We need a sealed housing for the motor controller of an outdoor vehicle. It is changed as a unit, never opened in the field.

Datum: the centre of the mounting face, x along the vehicle.
- It is held on a 3 mm aluminium plate by four M4 screws from behind, at x ±70, y ±54.5 mm. The plate is also the heat sink.
- Board: 136 x 90 x 1.6 mm, M3 holes at 126 x 80 mm. It needs 3 mm free below and 28 mm above. Its transistors heat a 42 mm square underneath.
- Four panel sockets, M20 x 1.5, with 25 mm plugs, all 22 mm off the plate: three on the -x end at y 0 and ±32, one on the +y side at x 45. Leave 45 mm inside the -x end for leads.
- Room: 230 x 135 x 50 mm.

Splash, snow, -30 to 40 °C. 200 a year.

Heat and sealing decide this one. Milled from a 6061 block, the box has no seams and conducts straight into the plate. At 200 a year it needs no mould.

It is 212 x 121 x 40 mm. The 12 mm walls give the M20 sockets eight turns of thread and hold the M4 threads for lid and mounting. The board sits 22 mm off centre, which leaves 48 mm for the leads at the -x end.

Four ledges, 8 mm above the mounting face, carry the board's corners on M3 threads. Between them the floor is cut down to 4 mm. That leaves a 4 mm gap for soldered ends and for a soft thermal pad under the transistors.

A rebate, 4 mm wide and 2 mm deep, holds the lid's gasket inside its six screws, so the screw holes stay outside the seal. Inner corners have radii of 6.5 mm or more for a stout cutter.

The model, in CadQuery:

```python
"""Controller box."""

import cadquery as cq

SIDES = (1, -1)  # both ways from a middle
PITCH = {3: 0.5, 4: 0.7, 5: 0.8, 6: 1, 8: 1.25, 16: 2}
BOX_L = 212
BOX_W = 121
BOX_H = 40
BOX_WALL = 12
BOX_FLOOR = 4
BOX_LEDGE = 8
BOX_R = 6
BOX_ROOM_R = 9
BOX_MOUNTS = [(x, y * (BOX_W - BOX_WALL) / 2) for x in (-70, 70) for y in SIDES]
REBATE_W = 4
REBATE_H = 2
LID_SCREWS = [(x, y * (BOX_W - BOX_WALL + REBATE_W) / 2) for x in (-96, 0, 96) for y in SIDES]
PORT_D = 20
PORT_Z = 22
PORT_Y = (32, 0, -32)
PORT_X = 45
BOARD_MID = (-12, -2)
BOARD_AT = (34, 2)
BOARD_SCREWS = [(BOARD_MID[0] + x * 63, BOARD_MID[1] + y * 40) for x in SIDES for y in SIDES]


def drill(body, plane, points, d, depth):
    """A hole down from each point of the plane."""
    return body.copyWorkplane(cq.Workplane(plane)).pushPoints(points).hole(d, depth)


def tap(body, plane, points, d, depth):
    """A blind thread, with three pitches of core hole under it."""
    body = drill(body, plane, points, d, depth)
    return drill(body, plane, points, d - PITCH[d], depth + 3 * PITCH[d])


BOX_ROOM = (BOX_L - 2 * BOX_WALL, BOX_W - 2 * BOX_WALL)
BOARD_HOLES = [(BOARD_AT[0] + x, BOARD_AT[1] + y) for x, y in BOARD_SCREWS]
LEDGE, LEDGE_R, BOX_THREAD, BOARD_THREAD = 6, 6.5, 11, 5.2


def rounded_block(length, width, height, r, x=0, z=0):
    """A block with round upright edges, standing at height z."""
    block = cq.Workplane("XY").box(length, width, height, centered=(True, True, False))
    return block.edges("|Z").fillet(r).translate((x, 0, z))


def box_room(z, height, grow=0):
    length, width = [size + 2 * grow for size in BOX_ROOM]
    return rounded_block(length, width, height, BOX_ROOM_R + grow, z=z)


def box_well():
    """The room under the board, between the four ledges that carry it."""
    (near, side), far = min(BOARD_HOLES), max(BOARD_HOLES)[0]
    height = BOX_LEDGE - BOX_FLOOR
    well = rounded_block(BOX_ROOM[0], 2 * (-side - LEDGE), height, LEDGE_R, z=BOX_FLOOR)
    for x0, x1, r in ((-BOX_ROOM[0] / 2, near - LEDGE, BOX_ROOM_R), (near + LEDGE, far - LEDGE, LEDGE_R)):
        well = well.union(rounded_block(x1 - x0, BOX_ROOM[1], height, r, x=(x0 + x1) / 2, z=BOX_FLOOR))
    return well


top = cq.Plane(origin=(0, 0, BOX_H), xDir=(1, 0, 0), normal=(0, 0, 1))
bottom = cq.Plane(origin=(0, 0, 0), xDir=(1, 0, 0), normal=(0, 0, -1))
ledge = cq.Plane(origin=(0, 0, BOX_LEDGE), xDir=(1, 0, 0), normal=(0, 0, 1))
end = cq.Plane(origin=(-BOX_L / 2, 0, PORT_Z), xDir=(0, 1, 0), normal=(-1, 0, 0))
back = cq.Plane(origin=(0, BOX_W / 2, PORT_Z), xDir=(1, 0, 0), normal=(0, 1, 0))

box = (
    rounded_block(BOX_L, BOX_W, BOX_H, BOX_R)
    .cut(box_room(BOX_LEDGE, BOX_H))
    .cut(box_room(BOX_H - REBATE_H, REBATE_H, REBATE_W))
    .cut(box_well())
)
box = tap(box, top, LID_SCREWS, 4, BOX_THREAD)
box = tap(box, bottom, BOX_MOUNTS, 4, BOX_THREAD)
box = tap(box, ledge, BOARD_HOLES, 3, BOARD_THREAD)
box = drill(box, end, [(y, 0) for y in PORT_Y], PORT_D, BOX_WALL + 1)
box = drill(box, back, [(PORT_X, 0)], PORT_D, BOX_WALL + 1)

result = box
```
